Café staff read a robot's state from a glowing band round its shoulder. Twelve LEDs sit on a round board, 80 mm across, whose top is 4.6 mm above the band's lower edge, and their light should look even. Below, the band is bonded to a cover with an oval edge of 101.4 × 94 mm and a locating rib 1.2 mm high, 95.3 × 88.4 mm outside. Above, 10.2 mm higher and parallel, it is bonded to a lid with an oval edge of 92.8 × 86 mm. Under the lid, a locating rib 1.9 mm high, 87.7 × 81.3 mm outside, reaches down inside the band. This rib has a notch 5.6 mm wide at one end of the long axis, by which the lid should be turned into place. At the same end, 4 mm in from the band's inner edge, the lid's underside has a pocket 6 mm wide and 0.8 mm deep. The outside gets hot splashes, hose jets and knocks. One goes on each of 500 robots a year.

Polycarbonate passes light, resists knocks and stands hot splashes better than acrylic. A diffusing grade softens the points of light, but twelve are too few to look even: on a 72 mm circle they stand 19 mm apart and only 6 to 7 mm from the wall at the oval's sides, which gets over three times as much direct light beside an LED as between two. So the board's designer is asked for 24 LEDs, 2 mm square and each at half the current. On that circle they would still give the oval's sides 2 to 2.5 times as much direct light as its ends, so they are to be evenly spaced on an oval of 75.2 × 68.5 mm, centred 0.6 mm from the board's centre toward the lid's notch, with two astride each end of its long axis, which leaves the board's three screws between LEDs. That puts them 8 mm from the wall, measured midway between the board's top and the lid's rib; round the band, the direct light then varies by about 1.2 to 1. It reaches only the 3.7 mm of the band's height between board and rib, and the rest glows by scattered light. So a milled sample on the lit board must show, before the mould is cut, whether the band looks even without a separate diffuser.

The part is a tapered oval hoop with a wall 2.05 to 2.25 mm thick, open at both ends, and it draws straight out of a simple mould. Inside, it passes the lower rib with 0.6 mm a side at its edge, and narrows to a close fit at the rib's top. At the upper edge it leaves the lid's rib 0.15 mm a side.

A gate on the outside would show as a bright or dark spot when lit, and one on an edge would spoil a bond. So a tab, 5 mm wide and 1.8 mm thick, stands inward at the upper edge and takes the gate, whose stub lies in the lid's pocket. The same tab fits the lid's notch with 0.3 mm a side and sets its angle.

The model, in CadQuery, is of the band alone:

```python
"""Light ring."""

import math
import cadquery as cq

SLANT = 22  # degrees between the band's edges and a plane square to z, before it is laid flat
SLOPE = math.tan(math.radians(SLANT))
STRETCH = 1 / math.cos(math.radians(SLANT))
CAP_WALL = 2.2
LIGHT_ROWS = ((47, -9, 47), (58, -12, 43))
TAB_WIDTH = 5
TAB_THICKNESS = 1.8
TAB_REACH = 4

(H0, X0, R0), (H1, X1, R1) = LIGHT_ROWS
HEIGHT = (H1 - H0) / STRETCH  # square to the band's edges
SHIFT = (X1 - X0) * STRETCH + HEIGHT * SLOPE  # of the upper edge's centre along x


def slanted(wall=0):
    """The band's body laid flat on its lower edge, drawn in by wall."""
    return (
        cq.Workplane("XY")
        .ellipse((R0 - wall) * STRETCH, R0 - wall)
        .workplane(offset=HEIGHT)
        .center(SHIFT, 0)
        .ellipse((R1 - wall) * STRETCH, R1 - wall)
        .loft(combine=True)
    )


def light_skin():
    return slanted()


def light_room():
    # the tab's round end looks inward; its other end runs out into the wall
    tab = (
        cq.Workplane("XY", origin=(SHIFT + (R1 - CAP_WALL) * STRETCH, 0, HEIGHT))
        .slot2D(2 * TAB_REACH + TAB_WIDTH, TAB_WIDTH)
        .extrude(-TAB_THICKNESS)
    )
    return slanted(CAP_WALL).cut(tab)


lens = light_skin().cut(light_room())

result = lens
```
